A small centrifuge filter has a membrane on each side of its clear ABS body. This part backs one membrane and leads filtrate away. The datum is the middle of the flat seat on the body.

- Seat: 11.3 mm wide with 3.5 mm lower corners, from 17 mm below the datum to a shoulder 17 mm above.
- On it stands a land, 7.6 x 30 mm with 1.5 mm corners, 0.6 mm high, round a 5.9 x 27 mm window with 1 mm corners. The membrane on top, heat-sealed to the land, is 7.4 x 29.8 x 0.2 mm.
- Surrounding tube: the seat is 1.9 mm from its axis at the lower end and 3.7 mm at the upper. The bore widens upward from 13.9 to 14.3 mm.
- Pressure through the membrane: 17 bar. The membrane's edge must not lift or leak.
- Filtrate leaves near the lower end, which must be recognisable.
- Water, buffers and brief 70% ethanol, 0 to 50 °C.
- 1,000,000 a year, two per filter.

Pressure sets the thickness. Once welded, the plate is 3 mm thick, with 1.89 mm left behind its channels at mid-width. Across the 7.9 mm pocket, simply supported, that gives 0.75 × 1.7 × (7.9 / 1.89)² = 22 MPa, about half of ABS's yield. ABS also matches the body, so the 1.35 mm rim can be welded to it.

The pocket clears the land by 0.15 mm a side. Inside it a ring 0.5 mm wide pinches the membrane by 0.04 mm round the window. Six channels, 0.5 mm wide and 0.25 mm deep, run down between ribs to a collector and a 1 mm drain, 12.8 mm below the middle. A dimple marks that end.

A square-edged plate would hit the tube: its upper corners would lie about 8.5 mm from the axis in a bore of 7.2 mm radius. The flanks are therefore rounded to the tube. Every recess is drafted along one pull, so a simple two-part injection mould makes it.

A flat rim would spread the ultrasonic energy over its whole 1.35 mm and melt in patches. The rim is therefore moulded 0.1 mm back, with an energy director along its middle: a ridge 0.35 mm high, 0.7 mm wide at the root and 0.11 mm at the tip. Its section of 0.14 mm² melts to fill the 1.35 x 0.1 mm layer. Before the weld the ridge holds the rim 0.35 mm off the seat; the land is 0.6 mm high, so it already locates the plate.

The part in build123d (millimetres):

```python
"""Drain plate. The plate as moulded, with its energy director; z = 0 is the seat after the weld."""

from math import radians, tan
from build123d import *

CORNER_R = 0.4  # inside corners of the mouldings
BITE = 0.04  # squeeze of the membrane under the clamp ring
RIM_Z = 117.5
RESERVOIR_D = 14.4
DRAFT = 0.5
FLANGE_T = 3
TOP_Z = RIM_Z + FLANGE_T
FOOT_Z = 46
FOOT_T = 3.8
TILT = 3  # of each membrane from the axis
PANEL_UP = 17  # from the foot to the middle of the window
WINDOW = (5.9, 27, 1)  # 3.17 cm2 of membrane in all
LAND = (7.6, 30, 1.5)
PLATE = (10.6, 33, 3)
LAND_H = 0.6
LAND_PLAY = 0.15
MEMBRANE_T, SIDE_DRAFT = 0.2, 8
PLATE_T, PLATE_CHAMFER, PLATE_DRAFT = 3, 0.3, 2
RIM_W = (PLATE[0] - LAND[0]) / 2 - LAND_PLAY
RIDGE_W, RIDGE_H, RIDGE_DRAFT = 0.7, 0.35, 40  # energy director
MELT = 0.1  # the layer that it spreads into over the whole rim
CLAMP_W, CLAMP_H = 0.5, 0.1  # ring that pinches the membrane's seal all round the window
POCKET_H = LAND_H + MEMBRANE_T - BITE + CLAMP_H
CHANNELS, CHANNEL_PITCH, CHANNEL_W = 6, 1, 0.5
CHANNEL_H = 0.25
DRAIN_D, DRAIN_Y = 1, -12.8  # within the window
DIMPLE_D, DIMPLE_H, DIMPLE_Y = 1.2, 0.2, -15.1
ON_FLOOR = (Align.CENTER, Align.CENTER, Align.MIN)
FRONT = Pos(0, -FOOT_T / 2, FOOT_Z) * Rot(90 + TILT, 0, 0) * Pos(0, PANEL_UP)


def slope(degrees):
    return tan(radians(degrees))


def grown(outline, by):
    width, length, radius = outline
    return width + 2 * by, length + 2 * by, radius + by


def insert_round(diameter):
    """A drafted round of this diameter at the tube's rim."""
    foot_r, top_r = (diameter / 2 + (z - RIM_Z) * slope(DRAFT) for z in (FOOT_Z, TOP_Z))
    with BuildPart() as cone:
        with Locations((0, 0, FOOT_Z)):
            Cone(foot_r, top_r, TOP_Z - FOOT_Z, align=ON_FLOOR)
    return cone.part


with BuildPart() as plate:
    with BuildSketch():
        RectangleRounded(*PLATE)
    extrude(amount=PLATE_T, taper=PLATE_DRAFT)
    chamfer(plate.edges().group_by(Axis.Z)[-1], PLATE_CHAMFER)
    # Flanks rounded to clear the tube's bore; the welding horn is hollowed to them, so it bears over the whole seam and one way round only
    add(FRONT.inverse() * insert_round(RESERVOIR_D), mode=Mode.INTERSECT)
    # Pocket over land and membrane
    with BuildSketch():
        RectangleRounded(*grown(LAND, LAND_PLAY))
    extrude(amount=POCKET_H, taper=PLATE_DRAFT, mode=Mode.SUBTRACT)
    fillet(plate.edges().filter_by(Plane.XY).group_by(Axis.Z)[1], CORNER_R)
    # Clamp ring: it alone meets the membrane in the weld, and the ribs stand clear
    with BuildSketch(Plane.XY.offset(POCKET_H).reverse()):
        RectangleRounded(*grown(WINDOW, CLAMP_W))
        RectangleRounded(*WINDOW, mode=Mode.SUBTRACT)
    extrude(amount=CLAMP_H, taper=SIDE_DRAFT)
    # Channels between the ribs that back the membrane, and their collector, all within the ring
    with BuildSketch(Plane.XY.offset(POCKET_H)):
        with GridLocations(CHANNEL_PITCH, 0, CHANNELS, 1):
            Rectangle(CHANNEL_W, -2 * DRAIN_Y)
        with Locations((0, DRAIN_Y)):
            Rectangle((CHANNELS - 1) * CHANNEL_PITCH + CHANNEL_W, CHANNEL_W)
    extrude(amount=CHANNEL_H, taper=SIDE_DRAFT, mode=Mode.SUBTRACT)
    # Drain
    with BuildSketch(Plane.XY.offset(PLATE_T)):
        with Locations((0, DRAIN_Y)):
            Circle(DRAIN_D / 2)
    extrude(amount=POCKET_H - PLATE_T, taper=PLATE_DRAFT, mode=Mode.SUBTRACT)
    # A dimple marks the lower end
    with BuildSketch(Plane.XY.offset(PLATE_T)):
        with Locations((0, DIMPLE_Y)):
            Circle(DIMPLE_D / 2)
    extrude(amount=-DIMPLE_H, taper=SIDE_DRAFT, mode=Mode.SUBTRACT)
    # Energy director: the rim stands back by what the ridge spreads over it in the weld
    split(bisect_by=Plane.XY.offset(MELT))
    seam = grown(PLATE, -RIM_W / 2)
    with BuildSketch(Plane.XY.offset(MELT).reverse()):
        RectangleRounded(*grown(seam, RIDGE_W / 2))
        RectangleRounded(*grown(seam, -RIDGE_W / 2), mode=Mode.SUBTRACT)
    extrude(amount=RIDGE_H, taper=RIDGE_DRAFT)

result = plate.part
```
